A cabinet carries a 32 kg rack-mounted power supply on two cross beams. This rail, used once at the front and once at the rear, holds the ends of those beams. Datum: its left end, on its centreline.

- It fits between two posts whose faces are 575 mm apart.
- Under each end sits a corner bracket, 28 mm wide, with M6 screws 24 and 60 mm from the post.
- The beams, 40 mm square, butt against its inner side at 80 and 445 mm, centrelines level and tops flush. Each has an M8 button screw in its end (head 14 mm, 5 mm key). The beam must be able to shift along the rail, then be tightened in place.
- The rear one takes panel screws, M6, on its outer side at 30 and 540 mm.
- Load: 320 N anywhere on the span; sag under 0.5 mm.
- 40 a year, one design for front and rear.

Screws are needed on several sides, and beams must slide before they are fixed. A slotted 40 × 40 profile in 6063-T6 does both, and is sawn to 575 mm. The M8 heads run in the inner slot, which is 20.8 mm wide behind its lips. Nuts for the brackets and the panel go in the others.

Once a beam is in place its end hides the screw. So I drill a 7 mm hole right through the rail at 80 and at 445 mm, and a 5 mm key, 5.8 mm over its corners, reaches the head from the far side. Because the holes go through both sides, the same piece serves front and rear. They lie at mid-height, where vertical bending stresses the section least.

The section has about 113,000 mm⁴. With 320 N at mid-span the rail sags 320 × 575³ / (48 × 70,000 × 113,000) = 0.16 mm, at 8 MPa.

CAD program (build123d, mm):

```python
"""Rack rail, drawn standing on its left end as seen from the cabinet's front. In the cabinet z runs to the right, x up and y to the front."""

from build123d import *

WIDTH = 1400
DEPTH = 900
FRAME_LOW, FRAME_TOP = 100, 1110
RAIL = 40
POST = 80
SLOT, SLOT_LIP, SLOT_WIDE, SLOT_DEEP = 8.2, 4.3, 20.8, 12.2
HALF_W, HALF_D = WIDTH / 2, DEPTH / 2
OPEN_X, OPEN_Y = HALF_W - POST, HALF_D - POST  # inner faces of the corner posts
OPEN_LOW, OPEN_TOP = FRAME_LOW + RAIL, FRAME_TOP - 2 * RAIL
BEAM_Y = HALF_D - RAIL
MULLION_X = -25
BAY_LEFT = MULLION_X - RAIL / 2
RACK_RAIL_Z = 860
RACK_SILL = RACK_RAIL_Z + RAIL / 2
REACTOR_X = 354
RACK_BEAMS = (-540, -175)
PUMP_BEAMS = (123, 383)
TOP_BEAMS = (-300, REACTOR_X - 130, REACTOR_X + 130)
LADDERS = {"Bottom rail": (OPEN_LOW, RACK_BEAMS + PUMP_BEAMS), "Rack rail": (RACK_SILL, RACK_BEAMS), "Top rail": (FRAME_TOP, TOP_BEAMS)}  # upper face and cross beams
KEY_HOLE = 7
STAND_X, STAND_Y, STAND_H = (-540, -200), 380, 260
PROFILES = {"Corner post": (POST, POST, FRAME_TOP - FRAME_LOW), "Top rail": (2 * RAIL, RAIL, 2 * OPEN_X), "Top side rail": (2 * RAIL, RAIL, 2 * OPEN_Y),
            "Bottom rail": (RAIL, RAIL, 2 * OPEN_X), "Bottom side rail": (RAIL, RAIL, 2 * OPEN_Y), "Cross beam": (RAIL, RAIL, 2 * BEAM_Y),
            "Centre post": (RAIL, RAIL, OPEN_TOP - OPEN_LOW), "Rack rail": (RAIL, RAIL, BAY_LEFT + OPEN_X),
            "Stand post": (RAIL, RAIL, STAND_H), "Stand rail": (RAIL, RAIL, STAND_X[1] - STAND_X[0] - RAIL), "Stand side rail": (RAIL, RAIL, 2 * STAND_Y - RAIL)}
RIGHT = Vector(1, 0, 0)
LEFT = Vector(-1, 0, 0)
BACK = Vector(0, 1, 0)
FRONT = Vector(0, -1, 0)
UP = Vector(0, 0, 1)
STANDING = (Align.CENTER, Align.CENTER, Align.MIN)
CUT = Mode.SUBTRACT


def at(point, z=UP, x=None):
    """A place with its origin at point, its z along z and its x along x."""
    z = Vector(z).normalized()
    x = Vector(x) if x is not None else RIGHT if abs(z.X) < 0.9 else BACK
    return Location(Plane(point, x_dir=x - z * x.dot(z), z_dir=z))


def corners(w, h, z=0):
    return [Vector(x * w / 2, y * h / 2, z) for x in (-1, 1) for y in (-1, 1)]


def bosses(d, length, points=((0, 0, 0),), along=UP, mode=Mode.ADD):
    with Locations(*[at(p, along) for p in points]):
        Cylinder(d / 2, length, align=STANDING, mode=mode)


def holes(d, depth, points=((0, 0, 0),), along=UP):
    bosses(d, depth, points, along, CUT)


def slotted(outline, slots, cores, core_d, voids, name):
    """Extrudes a frame profile, slot 8. slots: the middle of a 40 cell and the side that opens."""
    r = RAIL / 2
    half = [(SLOT / 2 + 0.8, r), (SLOT / 2, r - 0.8), (SLOT / 2, r - SLOT_LIP), (SLOT_WIDE / 2, r - SLOT_LIP), (SLOT_WIDE / 2, 12.4), (5.8, r - SLOT_DEEP)]
    with BuildSketch() as section:
        add(outline)
        with Locations(*[Location((x, y), side - 90) for x, y, side in slots]):
            Polygon(*half[::-1], *[(-u, v) for u, v in half], align=None, mode=CUT)
        with Locations(*cores):
            Circle(core_d / 2, mode=CUT)
        for void in voids:
            Polygon(*void, align=None, mode=CUT)
    extrude(section.sketch, PROFILES[name][2])


def corner_void(x, y):
    return [(x - 2.5, y - 2.5), (x + 2.5, y - 2.5), (x + 2.5, y + 2.5), (x - 2.5, y + 2.5)]


def rail_40(name):
    with BuildSketch() as outline:
        RectangleRounded(RAIL, RAIL, 2)
    with BuildPart() as rail:
        slotted(outline.sketch, [(0, 0, side) for side in (0, 90, 180, 270)], [(0, 0)], 6.8, [corner_void(p.X, p.Y) for p in corners(30.5, 30.5)], name)
    return rail.part


def key_holes(name):
    """Where a key reaches the screws whose heads lie in this rail's slots: start, way and depth."""
    high = PROFILES[name][0]
    across = [(((high - RAIL) / 2, RAIL / 2, OPEN_X + x), FRONT, RAIL) for x in LADDERS[name][1]]
    return across if name == "Rack rail" else across + [((high / 2, 0, OPEN_X + MULLION_X), LEFT, high)]


name = "Rack rail"
stock = rail_40("Rack rail")

with BuildPart() as rail:
    add(stock)
    for start, along, depth in key_holes(name):
        holes(KEY_HOLE, depth, [start], along)

result = rail.part
```
